Two short struts join a robot's front bumper bar to its mounting flanges, 600 struts a year. The bar is 20 mm high, and its rear face lies 34 mm ahead of the flange. The flange is 76 mm wide and 25 mm high, with M6 screws 28 mm to each side of the strut's centre line; the bar's centre lies 1.5 mm below the flange's. The struts stand 135 mm apart. The bar can be pushed back with 880 N at its tip, 187.5 mm outboard of the nearer strut's centre line. Road splash reaches everything here.

I size one strut as if it took the whole push alone: 880 N × 187.5 mm = 165 N m about the vertical. Width counts most against that, so the section is 25 mm wide and 20 mm high, with 2 mm walls. It sees about 160 MPa, against 235 for S235. The second strut shares the load in practice.

The 20 mm height equals the bar's, so the two run flush. On the flange it leaves 1 mm below and 4 mm above for the weld. The 25 mm width stays well inside the screws.

Each piece is a length of stock tube, sawn square at 34 mm, with no holes. It is welded at both ends and powder coated with the bumper.

The model, in CadQuery:

```python
"""Bumper arm."""

import cadquery as cq

BUMPER_BAR = 20
BUMPER_Y = -599
BUMPER_FLANGE_T = 10
TUBE, WALL = 25, 2
LOW_TUBE_L = 1040
END_CROSS_Y = (LOW_TUBE_L + TUBE) / 2
BUMPER_ARM_L = -BUMPER_Y - BUMPER_BAR / 2 - END_CROSS_Y - TUBE / 2 - BUMPER_FLANGE_T

bore = cq.Workplane("XY").box(TUBE - 2 * WALL, BUMPER_ARM_L, BUMPER_BAR - 2 * WALL)

arm = (
    cq.Workplane("XY")
    .box(TUBE, BUMPER_ARM_L, BUMPER_BAR)
    .edges("|Y")
    .fillet(WALL)
    .cut(bore)
)

result = arm
```
